The drag arm of a motor tiller hangs on an upright pin and would swing sideways. This piece joins the arm to its pivot sleeve and carries two adjustable screws that hold it straight. Datum: the arm's centre line.
- In front: the sleeve, 28 mm in diameter and 69.5 mm long, upright on the centre line. Its lower end is 49 mm below that line, and it has 0.5 mm of play on the pin. Behind: the arm, a steel bar 10 mm wide and 40 mm high. Both are joined to this piece for good.
- The screws are M10 x 60, 34 mm to either side, each with a lock nut behind. They press forward on a bracket 39 mm ahead of this piece.
- The bracket's upper flange is 21 mm above the centre line, its lower one 49 mm below; its sides are 52 mm out.
- Load through the joint: 500 N rearward, 374 mm below the centre line.
- Outdoors, in soil; 4,000 a year.

A flat bar does both jobs: 96 x 40 x 8 mm in S235, which welds readily to sleeve and arm. The height matches the arm, so the weld can run its full 40 mm, and the top edge still clears the bracket's flange by 1 mm.

The load makes 500 N x 0.374 m = 187 Nm at the joint. Arm and sleeve meet the plate on the same centre line, so this passes almost straight through it. The wings bend too, though. The load tips the sleeve forward about its lower end, and the screws stop it before the play on the pin is taken up. That takes 500 N x (374 - 49) mm / 49 mm = 3,316 N, or about 1,660 N a screw. At 34 mm from the centre line this makes 56 Nm, and in the section of 40 x 8 mm (427 mm³) 132 MPa, against a yield point of 235 MPa: the wings hold.

They yield at about 2,950 N a screw, which some 4 Nm on the spanner already gives, as the screws press with their tips and no head rubs. So they must be set lightly, to 2 Nm, before the nuts lock them.

The wings carry the screws. At 8 mm thick they give an M10 thread about the length of a nut, so the screws turn in the plate itself and the nuts only lock them. Outside each hole 9 mm of metal remains. The blank is laser-cut, then drilled and tapped; powder coating comes after welding, with the threads plugged.

CAD program (FreeCAD, mm):

```python
"""Limit plate.

x runs to the right from the plate's left end, y up, and z rearward from its front face, which meets the sleeve.
The arm's centre line is at x = 48, y = 0.
"""

import FreeCAD as App
import Part
from FreeCAD import Vector

limit_x = 34
limit_w = 96
limit_t = 8
arm_h = 40

plate = Part.makeBox(limit_w, arm_h, limit_t, Vector(0, -arm_h / 2, 0))
holes = [
    Part.makeCylinder(10 / 2, limit_t + 2, Vector(limit_w / 2 + hand * limit_x, 0, -1))
    for hand in (-1, 1)
]

result = plate.cut(holes)
Part.show(result)
```
